On the lower end of a vertical shaft turning at 60,000 rpm, this part clamps a ball bearing's inner ring and brings it oil from a wick. Depths are from the bearing's lower face.

The shaft's 8 mm journal continues to 3 mm. An M6 x 1 right-hand thread runs from 5 to 14 mm, then a 4.7 mm tail to 24 mm. The tail's last 4 mm are a 4 mm hexagon, which must stay free to hold the shaft while you are tightened.

The inner ring is 8 x 12 mm, the outer ring's bore 18 mm, and the cage starts 1.5 mm inside the bearing. Two felt fingers press inward at 12 to 15 mm depth, reaching to a radius of 4.2 mm. Felts above the fingers, from 7 mm depth, and below them leave a 16 mm hole.

Axial load reaches 105 N. Balance matters. Vacuum with oil vapour; 2,000 a year.

Rotation itself can lift the oil. On a cone that widens upward, the film is thrown outward and so climbs toward the larger end. The cone grows from 9.5 mm to 14 mm over 17 mm of height, and the felt fingers touch it where it is about 10 mm across.

It ends in a lip 1 mm inside the bearing, round the inner ring, where the oil flies off toward the balls. The lip stays 0.5 mm below the cage.

Thread clearance would let the part run off centre, so an 8.01 mm pilot, 3.5 mm deep, fits over the journal. The face inside the lip clamps the inner ring.

The body ends 20 mm down, exactly where the shaft's hexagon begins. Its own hexagon, 8 mm across flats and 4 mm high, takes a spanner.

It is stainless 304, turned from bar. Pilot, clamping face, thread and cone are cut in one chucking, with the lip end outward and the cone narrowing toward the chuck, so all run true. The hexagon is milled before the part is cut off at its lower end.

CAD program (CadQuery, mm):

```python
"""Oil feed nut."""

import math

import cadquery as cq

BEARING_BORE = 8
INNER_RING = 12
OIL_NUT, OIL_NUT_TIP, OIL_NUT_LONG, OIL_LIP, OIL_HEX, OIL_HEX_H = 14, 9.5, 20, 1, 8, 4
SHAFT_THREAD = 6
PILOT_LONG = 3


def oil_feed_nut_section():
    """It centres on the shaft's journal; its cone widens to a lip inside the bearing, where the oil flies off."""
    end, pilot, deep, cup = -OIL_NUT_LONG, BEARING_BORE + 0.01, -PILOT_LONG - 0.5, INNER_RING + 0.3
    chamfer = 0.2
    return (
        cq.Workplane("XZ")
        .polyline([
            (SHAFT_THREAD / 2, end),
            (OIL_NUT_TIP / 2, end),
            (OIL_NUT_TIP / 2, end + OIL_HEX_H),
            (OIL_NUT / 2, OIL_LIP),
            (cup / 2, OIL_LIP),
            (cup / 2, 0),
            (pilot / 2 + chamfer, 0),
            (pilot / 2, -chamfer),
            (pilot / 2, deep),
            (SHAFT_THREAD / 2, deep),
        ])
        .close()
    )


nut = oil_feed_nut_section().revolve(360, (0, 0), (0, 1))
flats = (
    cq.Workplane("XY", origin=(0, 0, -OIL_NUT_LONG))
    .circle(OIL_NUT / 2)
    .polygon(6, OIL_HEX / math.cos(math.pi / 6))
    .extrude(OIL_HEX_H)
)

result = nut.cut(flats)
```
